The rowing handle of a home trainer is pulled back by a 6 mm rubber shock cord that runs round three wheels inside the frame. Design that wheel.

It turns on a fixed steel bush, 12 mm across and 18 mm long, clamped between a frame tube and a washer. The cord's centre line runs 9 mm from the tube, halfway along the bush. The cord carries up to 75 N and may wrap half round the wheel, so the bush can see 150 N. It runs back and forth with every stroke, at up to about 1 m/s. It mustn't jump off when it goes slack during assembly, nor chafe. There will be no lubrication. Make 30,000 a year.

150 N on a 12 mm bush is light: over a 17 mm hub it is 150 / (12 x 17) = 0.7 MPa. Speed is the harder matter. The cord's centre line runs at a radius of 18 mm, so at 1 m/s the bore slides on the bush at 1 x 6 / 18 = 0.33 m/s, and pressure times speed peaks at 0.74 x 0.33 = 0.24 MPa m/s. Plain nylon stands only about 0.1 in steady dry running, so in long, hard rowing it can overheat and wear fast. I still save a ball bearing, but the wheel must be moulded in PA6 with about 20% PTFE, which stands several times as much as plain nylon. Its wear at full speed is to be tested. The mould has two slides for the groove.

The hub is 17 mm long on the 18 mm bush, so clamping the bush can't pinch the wheel. The bore is 12.2 mm in the middle and opens slightly to both ends, so that cores can leave from each side.

The groove's floor is 30 mm across and the flanges 42 mm, so the groove is as deep as the cord is thick. It widens to 9 mm at the edge, and a cord that comes in at a slight angle is led down instead of rubbing. A 2.4 mm web joins hub and rim and keeps the section thin.

CAD program (CadQuery, mm):

```python
"""Guide wheel."""

import cadquery as cq

CORD_D = 6
GUIDE_R = 15
GUIDE_W = 13


def turned(*profile):
    """A body of revolution about z from corners (r, z)."""
    return cq.Workplane("XZ").polyline(profile).close().revolve(360, (0, 0), (0, 1))


def symmetric(*half):
    return turned(*half, *[(r, -z) for r, z in half[::-1] if z])


result = symmetric(
    (6.1, 0),
    (6.2, 8.5),
    (8.4, 8.5),
    (8.6, 1.2),
    (12.4, 1.2),
    (12.8, GUIDE_W / 2),
    (GUIDE_R + CORD_D, GUIDE_W / 2),
    (GUIDE_R + CORD_D, 4.5),
    (GUIDE_R + 1.5, 2.8),
    (GUIDE_R, 1),
)
```
